Under a robot's deck, two bundles of ready-made cables run lengthwise beneath steel cross members 40 mm wide. Each bundle needs a support at five of these, 600 supports a year. The bundle is up to 40 mm square, lies directly below the member's flat underside, and is made of single leads up to 7 mm thick that already have their plugs on. Moving parts come up to 51 mm below that underside. The supports are on the frame before any cable is laid, and must hold it while the robot jolts.

A closed ring would force every plug to be threaded through it, so this is an open hook. A strip of 2 mm steel, 20 mm wide, is laser cut and bent twice into a J. Its long leg is welded to the member, and its short leg ends 20 mm below it. Leads of 7 mm go in sideways through that gap, one at a time. The 22 mm lip holds back only the lower part of the bundle: the upper 18 mm of a full one stands above it, and a jolt can throw single leads out the way they came in. The hook alone therefore doesn't hold the bundle. Once all leads are in, a 300 mm cable tie, 4.8 mm wide and 1.3 mm thick, lashes them to the long leg at every support. The leg's top end is welded to the member, so the tie runs behind the leg at a slant, over the bundle on one side of the strip and back under it on the other. Round a full bundle that takes about 175 mm, and the 2 mm left above the bundle let the tie through. Its head sits on the lip's side of the bundle, not underneath, where the moving parts pass.

Inside it measures 54 × 42 mm, so the 40 mm bundle has some room across and little up and down. The outside reaches 44 mm below the member, 7 mm clear of the moving parts.

S235 welds directly to the frame and is coated with it. There are no holes, screws or loose clips, and only the ties are fitted from underneath.

The strip's cut edges lie across leads that rub on them at every jolt, and sharp ones would cut into the sheaths. They are therefore rounded to 0.5 mm before the hook is welded on and coated. Only the welded end, which no lead touches, needs no rounding.

CAD program (CadQuery, mm):

```python
"""Cable hoop."""

import cadquery as cq

SHEET = 2
HOOP = (54, 20, 42)
HOOP_GAP = 20  # the leads go in here; a cable tie, not drawn, then lashes them to the long leg
EDGE_R = 0.5  # on the cut edges, which leads rub on

width, depth, drop = HOOP
x, r = width / 2, SHEET  # bends have an inside radius of the sheet's thickness
hoop = (
    cq.Workplane("XZ")
    .moveTo(x, 0)
    .lineTo(x, -drop + r)
    .tangentArcPoint((x - r, -drop), relative=False)
    .lineTo(-x + r, -drop)
    .tangentArcPoint((-x, -drop + r), relative=False)
    .lineTo(-x, -HOOP_GAP)
    .lineTo(-x - SHEET, -HOOP_GAP)
    .lineTo(-x - SHEET, -drop + r)
    .tangentArcPoint((-x + r, -drop - SHEET), relative=False)
    .lineTo(x - r, -drop - SHEET)
    .tangentArcPoint((x + SHEET, -drop + r), relative=False)
    .lineTo(x + SHEET, 0)
    .close()
    .extrude(depth / 2, both=True)
)
sides = hoop.faces("<Y or >Y").edges().filter(lambda e: e.Center().z < -1)  # the welded end stays as cut
tip = hoop.edges("|Y").filter(lambda e: abs(e.Center().z + HOOP_GAP) < 0.01)

result = hoop.newObject([*sides.vals(), *tip.vals()]).fillet(EDGE_R)
```
